Joins the metal barrel of a plasma torch to its moulded head, and insulates one from the other.

- Datum: the head's shoulder, 34 mm across.
- Above the shoulder the head has a shank, 25 mm across and 32 mm long.
- The shank has two dimples, 1.2 mm deep, 17 mm above the shoulder and 36 degrees apart. M3 set screws bear in them.
- Barrel: 32 mm outside, 30 mm bore, its end 33 mm above the shoulder. It is glued on for good.
- Barrel and collar must come off the head together, with a hex key, to reach the cable union.
- A liner inside the barrel starts 48 mm above the shoulder.
- Carries about 10 N of hanging lead.
- Heat from the head; high-voltage arc starting.
- Needed: 3,000 a year.

Heat and high voltage together point to phenolic laminate, which does not soften like a cheap thermoplastic. The part is round throughout, so it is turned from bar or tube and needs no mould.

- The lower 33 mm is 34 mm across, flush with the head.
- Above it a spigot, 29.9 mm across and 15 mm long, enters the barrel with 0.05 mm all round for epoxy. It ends where the liner begins, so insulation lines the barrel without a break.
- The bore is 25.1 mm and slides over the shank.
- The two M3 threads go straight through the 4.45 mm wall, about eight turns. That is enough for set screws that only hold 10 N of lead, and their dimples stop the sleeve from turning or pulling off.
- Both ends of the bore are chamfered, so the collar finds the shank when it is slid back on.

The part in CadQuery (millimetres):

```python
"""Torch collar. Heights (z) run up from the tip of the torch's nozzle; the head's shoulder is at z = 68."""

from math import cos, radians, sin
import cadquery as cq

LEAD_IN = 0.4


def stepped(start, *steps, chamfer=0.5):
    """Turned outline (diameter, z) from steps of (diameter, length), chamfered at both ends."""
    points, z = [], start
    for d, length in steps:
        points += [(d, z), (d, z + length)]
        z += length
    (first, _), (last, _) = points[0], points[-1]
    return [(first - 2 * chamfer, start), (first, start + abs(chamfer)), *points[1:-1], (last, z - abs(chamfer)), (last - 2 * chamfer, z)]


def bored(start, *steps):
    """The same for a bore, with a lead-in at both ends."""
    return stepped(start, *steps, chamfer=-LEAD_IN)


def polar(radius, angle, z=0):
    return (radius * cos(radians(angle)), radius * sin(radians(angle)), z)


HEAD_D = 34
BARREL_D = 32
BARREL_WALL = 1
BARREL_FROM = 101
BARREL_BORE = BARREL_D - 2 * BARREL_WALL
SHANK_D = 25
SHANK_FROM = 68
LINER_FROM = BARREL_FROM + 15
TORCH_COLLAR_OUTSIDE = stepped(SHANK_FROM, (HEAD_D, BARREL_FROM - SHANK_FROM), (BARREL_BORE - 0.1, LINER_FROM - BARREL_FROM))
TORCH_COLLAR_INSIDE = bored(SHANK_FROM, (SHANK_D + 0.1, LINER_FROM - SHANK_FROM))
COLLAR_SCREWS = (-136, -100)
COLLAR_SCREW_D = 3
COLLAR_SCREW_DEPTH = 6
COLLAR_SCREW_Z = 85

collar = (
    cq.Workplane("XZ")
    .polyline([(d / 2, z) for d, z in [*TORCH_COLLAR_OUTSIDE, *reversed(TORCH_COLLAR_INSIDE)]])
    .close()
    .revolve(360, (0, 0, 0), (0, 1, 0))
)

for angle in COLLAR_SCREWS:
    seat = cq.Plane(origin=polar(HEAD_D / 2, angle, COLLAR_SCREW_Z), xDir=(0, 0, 1), normal=polar(1, angle))
    collar = (
        collar.copyWorkplane(cq.Workplane(seat))
        .pushPoints([(0, 0)])
        .cskHole(COLLAR_SCREW_D, COLLAR_SCREW_D + 2 * LEAD_IN, 90, depth=COLLAR_SCREW_DEPTH)
    )

result = collar
```
